Two 8 x 16 x 5 mm ball bearings of an encoder spindle share one bore of 16.04 mm and are preloaded by pushing their inner rings toward each other with 10 N. Something must hold the outer rings apart meanwhile, without touching the inner rings, which are 10.6 mm across and turn at up to 4,500 rpm; up to 2 mm of the bore's length is free for it, and 3,000 are needed a year.

Only the outer rings may be touched, so a plain ring does the job. It is turned from brass tube, parted off and faced to length, which makes its ends parallel; that matters because a wedge-shaped ring would tilt one bearing.

The outside is 15.9, which drops into the 16.04 bore with 0.07 all round. The bore of 13.5 stays 1.45 clear of the turning rings. The length of 2 mm sets the bearings' centres 7 apart and leaves the inner rings free to close up under the preload. Stress doesn't count here: 10 N on 55 mm² is 0.2 MPa.

The model, in FreeCAD:

```python
"""Bearing spacer. A plain ring; with edge, its outer corners are broken."""

import FreeCAD as App
import Part
from FreeCAD import Vector

ENC_BRG = (8, 16, 5)
SPACER_L = 2

SPACER_ID, SPACER_OD = ENC_BRG[1] - 2.5, ENC_BRG[1] - 0.1
bore = SPACER_ID
outside = SPACER_OD
length = SPACER_L
edge = 0

p = Part.makeCylinder(outside / 2, length)
if edge:
    rim = [e for e in p.Edges if isinstance(e.Curve, Part.Circle)]
    p = p.makeChamfer(edge, rim)
p = p.cut(Part.makeCylinder(bore / 2, length + 2, Vector(0, 0, -1)))

result = p
Part.show(result)
```
